In a spring-applied brake, three posts on a 96 mm circle hold a fixed plate at a set distance from an electromagnet's pole face. Between the two lie an armature, 3.8 mm thick, and a friction disc, 4.0 mm thick.

- With the brake closed, the air gap between pole face and armature is 0.15 ±0.05 mm.
- Around each post's place, the pole face has a counterbore 6.5 mm wide and 2.4 mm deep, with an M4 thread below it.
- An M4 screw passes through plate and post and clamps them with up to 4 kN.
- The armature has forks 9.06 mm wide. They slide along the posts and push sideways on them with up to 100 N. Play at each fork should be about 0.06 mm.
- The magnet's flux must cross the air gap and not leak through the posts.
- 30,000 posts a year.

Length is what matters here: 0.15 + 3.8 + 4.0 = 7.95 mm from pole face to plate. Turning the part from bar and facing it to length holds that within its share of the gap's tolerance.

Stainless 303 cuts freely and is practically non-magnetic, so the flux stays in the gap. It also needs no plating, which would change the length and the fit.

The body is 9.0 mm across, which gives the forks their 0.06 mm of play. A pilot, 6.46 mm across and 2 mm long, centres the post in its counterbore. It ends 0.4 mm above the bottom, so that the post can stand on its shoulder. That shoulder is the smallest bearing area: 4,000 N on 30 mm² is about 130 MPa, which both steels stand. A 4.5 mm hole clears the screw and leaves a 1 mm wall in the pilot.

Against the shoulder, the pilot has an undercut 0.5 mm long and 0.2 mm deep. In a plain corner, a tool with a 0.2 mm nose leaves a radius that rides on the counterbore's sharp edge, 0.02 mm away, and lifts the post by about 0.11 mm, twice what the gap allows. The undercut keeps that radius within the pilot's diameter, so the shoulder lands on the pole face. It leaves 0.78 mm of wall.

The model, in build123d:

```python
"""Spacer."""

from build123d import *

CLEARANCE = {2.5: 2.7, 3: 3.4, 4: 4.5, 5: 5.5}
PILOT_PLAY = 0.04  # of the pilot in its counterbore, on the diameter
AIR_GAP = 0.15
ARMATURE = 3.8
DISC = 4
SPACER_D = 9
SPACER_PILOT_D, SPACER_PILOT = 6.5, 2
UNDERCUT, UNDERCUT_DEPTH = 0.5, 0.2  # in the pilot, against the shoulder: keeps the tool's corner radius off the counterbore's edge
SPACER = AIR_GAP + ARMATURE + DISC  # from the pole face; this length and the two thicknesses, turned or ground, hold the gap within 0.05


def outline(points, plane=Plane.XY):
    """A closed sketch through (u, v) or (u, v, corner radius)."""
    clockwise = sum((b[0] - a[0]) * (b[1] + a[1]) for a, b in zip(points, [*points[1:], points[0]])) > 0
    with BuildSketch() as sketch:
        Polygon(*[p[:2] for p in (points[::-1] if clockwise else points)], align=None)
        for radius in sorted({p[2] for p in points if len(p) > 2}):
            fillet([sketch.vertices().sort_by_distance((*p[:2], 0))[0] for p in points if p[2:] == (radius,)], radius)
    return plane * sketch.face()


def half_section(points):
    """The same through (r, z), to be revolved."""
    return outline(points, Plane.XZ)


SPACER_R, SPACER_PILOT_R = SPACER_D / 2, (SPACER_PILOT_D - PILOT_PLAY) / 2
SPACER_CONTOUR = [(SPACER_PILOT_R - 0.3, -SPACER_PILOT), (SPACER_PILOT_R, 0.3 - SPACER_PILOT), (SPACER_PILOT_R, -UNDERCUT),
                  (SPACER_PILOT_R - UNDERCUT_DEPTH, -UNDERCUT), (SPACER_PILOT_R - UNDERCUT_DEPTH, 0), (SPACER_R, 0),
                  (SPACER_R, SPACER - 0.2), (SPACER_R - 0.2, SPACER)]

with BuildPart() as spacer:
    revolve(half_section([(CLEARANCE[4] / 2, -SPACER_PILOT), *SPACER_CONTOUR, (CLEARANCE[4] / 2, SPACER)]), Axis.Z)

result = spacer.part
```
